- Closes the magnetic circuit of a 1 kVA, 50/60 Hz transformer once the wound coil has been lowered into its E-shaped core.
- Datum: the flat tops of the core's legs, at mid-width. The core is 150 mm wide and 66.6 mm deep, with a 50 mm centre leg, 25 mm outer legs and two windows 25 mm wide by 75 mm high.
- The centre leg brings up 4.5 mWb peak at 50 Hz, and half returns down each outer leg. Any gap at the legs raises idle current and hum.
- The coil former has two walls, 67.6 mm apart front to back. They cover the middle 97 mm of the width, up to 21.5 mm above the datum.
- One end face must offer 17 x 10 mm for an earth plate, and the top a flat area for a 75 x 39 mm label.
- Free height: 50 mm. Both end faces stay accessible.
- Still air at 40 °C; varnished and baked after assembly.
- 20,000 a year.

Each half of this yoke carries half the centre leg's flux, 2.25 mWb. At 25 mm high, with about 96% steel in the stack, the section is 25 x 66.6 x 0.96 = 1,600 mm², so it runs at 1.4 T, which M400-50A carries comfortably.

That height also saves sheet. Two E sheets stamped with their legs face to face leave two openings of 25 x 150 mm, and each is one I sheet. The 0.5 mm sheets are interlocked in the die, so the yoke is handled as one block.

It butts on the legs and is pressed down while a weld is run along the seam on each end face. The loop through both welds encloses the centre leg's flux and its equal return, so they cancel. The beads are fused without filler, in shallow recesses, and stay within the 150 mm width.

The two 7.8 mm holes belong to the standard EI 150 outline. They stand over the middle of the outer legs, where half the flux has already turned down, so the remaining 17.2 mm of height is enough.

The model, in build123d:

```python
"""I stack."""

from build123d import *

LEG = 25
STACK = 66.6
CORE_HOLE = 7.8
CORE_W = 6 * LEG
BEAD_W = 6
BEAD_H = 0.6
BEAD_TOE = 0.7

with BuildPart() as stack:
    with BuildSketch(Plane.XZ):
        with Locations((0, LEG / 2)):
            Rectangle(CORE_W, LEG)
            with GridLocations(CORE_W - LEG, 0, 2, 1):
                Circle(CORE_HOLE / 2, mode=Mode.SUBTRACT)
        with GridLocations(CORE_W, 0, 2, 1):
            Ellipse(BEAD_H, BEAD_W / 2 + BEAD_TOE, mode=Mode.SUBTRACT)
        with GridLocations(CORE_W - 2 * BEAD_H, 0, 2, 1):
            Ellipse(BEAD_H, BEAD_W / 2)  # the weld bead, fused without filler within the sheets' outline
        split(bisect_by=Plane.ZX)
    extrude(amount=STACK / 2, both=True)

result = stack.part
```
